Between a robot vacuum's dust bin and its removable lid runs a seal. The fan's suction of up to 15 kPa must not draw air in there.

1. The bin's inside at the rim measures 124.8 x 66.3 mm, with corners of 6.4 mm radius.
2. The lid has a lip that reaches 3.2 mm down into the bin and runs parallel to its wall, leaving a channel 2 mm wide all round.
3. The seal stays on the lid when users open the bin, perhaps twice a week, and must let the lid close by hand.
4. Fine dust and an occasional rinse with water.
5. Quantity: 60,000 a year.

The channel is upright, so the seal works sideways, between the lip and the bin's wall. The lid's closing force then does not depend on squeezing foam flat, and the catches carry hardly any load from it.

The ring is 3 mm wide in a 2 mm channel, so it is squeezed by a third. It measures 126.8 x 68.3 mm outside, 1 mm beyond the bin's wall on every side, and its inner edge lies against the lip. At 3 mm high it stays just within the lip's 3.2 mm, which backs it over its full height.

The ring needs a chamfered rim on the bin. As drawn, the rim is square-edged: the lid lands flat on it and traps the ring's outer 1 mm, 3 mm high, where there is no gap, so that the lid does not close properly. Before the seal is made, the inner edge of the 1.6 mm rim must therefore get a chamfer of 1.1 x 1.1 mm, for which the bin's designer is asked. The chamfer leads the foam in and leaves room for its bonded edge, which ends 0.1 mm short of the flat; 0.5 mm of flat rim remains for the lid to land on. The lower 1.9 mm of the ring is still squeezed by a third.

Closed-cell foam keeps out air and rinsing water. It is cut from 3 mm sheet on a steel-rule die and bonded to the lid's underside, so it comes away with the lid.

The part in CadQuery (millimetres):

```python
"""Bin seal. Squeezed by a third between the lid's lip and the bin."""

import cadquery as cq

THIN = 1.6
BIN = (-64, 64, -53, 16.5)


def bin_outline(gap):
    return (
        cq.Sketch()
        .rect(BIN[1] - BIN[0] + 2 * gap, BIN[3] - BIN[2] + 2 * gap)
        .vertices()
        .fillet(8 + gap)
        .reset()
    )


centre = ((BIN[0] + BIN[1]) / 2, (BIN[2] + BIN[3]) / 2, 0)

seal = (
    cq.Workplane("XY", origin=centre)
    .placeSketch(bin_outline(1 - THIN))  # the outer 1 needs a chamfer of 1.1 on the bin's rim
    .extrude(3)
    .cut(cq.Workplane("XY", origin=centre).placeSketch(bin_outline(-THIN - 2)).extrude(3))
)

result = seal
```
